- Shows how far a drill holder is tilted, which sets the relief ground behind the drill's lip.
- Sits on the rim of a steel shaft flange, 45 mm in diameter and 7.5 mm wide, that turns with the holder. The flange can be drilled for 2 x 5 mm grooved rivets.
- Datum: shaft axis; angles on the flange from the point that lies under the fixed mark when the holder is level, positive in the order in which the flange passes the mark as the tilt grows. Widths from the flange's edge nearest the mark.
- Fixed mark: a radial line 1 mm wide on the bracket behind, 2.5 mm from that edge.
- Tilt: -5 to 30°. Users set 16° for the lip and 30° for the heel.
- Grit, frequent wiping.
- 300 a year.

Two settings matter, so they must stand out from the rest. The scale is a strip of 0.8 mm aluminium, laser cut and engraved, then rolled to 22.5 mm radius to lie on the flange. At 6.5 mm wide it fits the rim with 0.5 mm left on each side.

Ticks run from 0 to 30° in steps of 2°, about 0.8 mm apart. Those at 16 and 30° are 5.5 mm long and the others 2.5. All start 0.5 mm from the edge nearest the fixed mark. They are cut 0.3 mm deep so that wiping does not remove them. As the mark is 1 mm wide, a reading is good to about one division.

The strip covers 71°, which leaves room for a rivet beyond each end of the ticks, 15° before the first and 12° after the last.

CAD program (OpenSCAD, mm):

```openscad
// Relief scale. z = 0 is the bracket's face, so the flange's edge nearest the mark
// lies at z = 2.5; the point under the mark when the holder is level lies at 90 degrees.

$fn = 96;

PLATE_T = 0.8;
TICK_W = 0.2;
TICK_DEPTH = 0.3;
RIVET_D = 2;
TICK_STEP = 2;
INDEX_H = 6.5;
SHAFT_FLANGE_D = 45;
ROCK_RANGE = [-5, 30];
FACETS = [16, ROCK_RANGE[1]];  // tilts for the lip's 12 degrees of relief and, at the stop, for the heel

// the scale round the shaft's flange
RELIEF_MARK = 90;
RELIEF_ENDS = [68, 139];
RELIEF_RIVETS = [75, 132];
RELIEF_Z = 3;
RELIEF_MARKS = [
    for (a = [0 : TICK_STEP : ROCK_RANGE[1]])
        [RELIEF_MARK + a, a == FACETS[0] || a == FACETS[1] ? INDEX_H - 1 : 2.5]
];

// A strip round a cylinder, from z up; marks are [angle, length].
module rolled_plate(radius, z, ends, rivets, marks) {
    difference() {
        rotate([0, 0, ends[0]])
            rotate_extrude(angle = ends[1] - ends[0], $fn = 360)
                translate([radius, z])
                    square([PLATE_T, INDEX_H]);

        for (a = rivets)
            rotate([0, 0, a])
                translate([radius - 2 * PLATE_T, 0, z + INDEX_H / 2])
                    rotate([0, 90, 0])
                        cylinder(h = 4 * PLATE_T, r = RIVET_D / 2 + 0.1);

        for (mark = marks)
            rotate([0, 0, mark[0]])
                translate([radius + PLATE_T - TICK_DEPTH, -TICK_W / 2, z + 0.5])
                    cube([2 - PLATE_T + TICK_DEPTH, TICK_W, mark[1]]);
    }
}

rolled_plate(SHAFT_FLANGE_D / 2, RELIEF_Z, RELIEF_ENDS, RELIEF_RIVETS, RELIEF_MARKS);
```
